Air from a 92 mm fan has to go up into a finned heat sink and leave it only at the rear. Taking the centre of the fan's top as zero, the fan has an 89 mm opening and four M4 screws on an 82.5 mm square. The fins are 104.7 mm wide over all, run from 49.5 in front to 74.5 behind, and hang from 72.5 down to 30.5 mm above the fan. An exhaust channel, fixed to a removable rear panel, takes over under the fins 50.5 behind the centre. Five sensor leads pass forward just under the sink's base, in the middle and 18 and 36 mm to each side. One part per instrument, 200 a year.

A tray folded from one sheet does this: a floor on the fan and four walls of three heights. It is 1 mm aluminium, laser-cut and bent up on four sides.

Each wall ends where the air should turn. The sides are 32.5 high and overlap the fins by 2 mm, with 0.45 mm of gap beside them, so the outer fins carry on as side walls. The front is 72 high and stops 0.5 mm under the sink's base, which shuts the fins' front ends. The rear wall is only 30 high, just below the fins, so the air runs back above it and out.

Five notches, 4 x 4 mm, in the front's upper edge let the leads through. The side walls stop 2 mm short of the tray's ends, so the bends don't meet in the corners. The floor has an 87 mm mouth and four 4.5 mm holes, and the fan's own screws hold it.

CAD program (build123d, mm):

```python
"""Duct. z = 0 is the fan's top; the origin lies 20 behind the fan's centre, and y runs to the rear."""

from build123d import *

CLEAR = {2.5: 2.7, 3: 3.4, 4: 4.5, 5: 5.5}
HANG = (Align.CENTER, Align.CENTER, Align.MAX)


def four(x, y, y0=0):
    return [(i * x, y0 + j * y) for j in (-1, 1) for i in (-1, 1)]


PROBE_X = (-36, 0, 36)
FUSE_X = (-18, 18)
FAN_Y = -20
FAN_SCREWS = four(41.25, 41.25, FAN_Y)  # 92 mm fan, holes 82.5
DUCT_T, DUCT_W, DUCT_FRONT, DUCT_BACK = 1, 107.6, -71, 30
DUCT_SIDE_H, DUCT_BACK_H, DUCT_FRONT_H, DUCT_NOTCH, DUCT_MOUTH = 32.5, 30, 72, 4, 87


def trough(width, z0, z1, radius):
    """A front view from the flat side at z0 to the open side at z1, with round corners at z0."""
    with BuildSketch() as view:
        with Locations((0, (z0 + z1) / 2)):
            Rectangle(width, abs(z1 - z0))
        fillet([v for v in view.vertices() if abs(v.Y - z0) < 0.01], radius)
    return view.sketch


t, half = DUCT_T, DUCT_W / 2
length, middle = DUCT_BACK - DUCT_FRONT, (DUCT_BACK + DUCT_FRONT) / 2
with BuildPart() as duct:
    with BuildSketch(Plane.XZ.offset(-middle)):
        add(trough(DUCT_W, 0, DUCT_SIDE_H, 2 * t))
        add(trough(DUCT_W - 2 * t, t, DUCT_SIDE_H, t), mode=Mode.SUBTRACT)
    extrude(amount=length / 2 - 2 * t, both=True)
    with BuildSketch(Plane.YZ):
        with Locations((middle, 0)):
            add(trough(length, 0, DUCT_FRONT_H, 2 * t))
            add(trough(length - 2 * t, t, DUCT_FRONT_H, t), mode=Mode.SUBTRACT)
        with Locations((middle, DUCT_BACK_H)):
            Rectangle(length, DUCT_FRONT_H, align=Align.MIN, mode=Mode.SUBTRACT)
    extrude(amount=half - 2 * t, both=True)
    with Locations(*[(x, DUCT_FRONT, DUCT_FRONT_H) for x in PROBE_X + FUSE_X]):
        Box(DUCT_NOTCH, 4 * t, DUCT_NOTCH, align=HANG, mode=Mode.SUBTRACT)
    with Locations((0, FAN_Y)):
        Hole(DUCT_MOUTH / 2)
    with Locations(*FAN_SCREWS):
        Hole(CLEAR[4] / 2)

result = duct.part
```
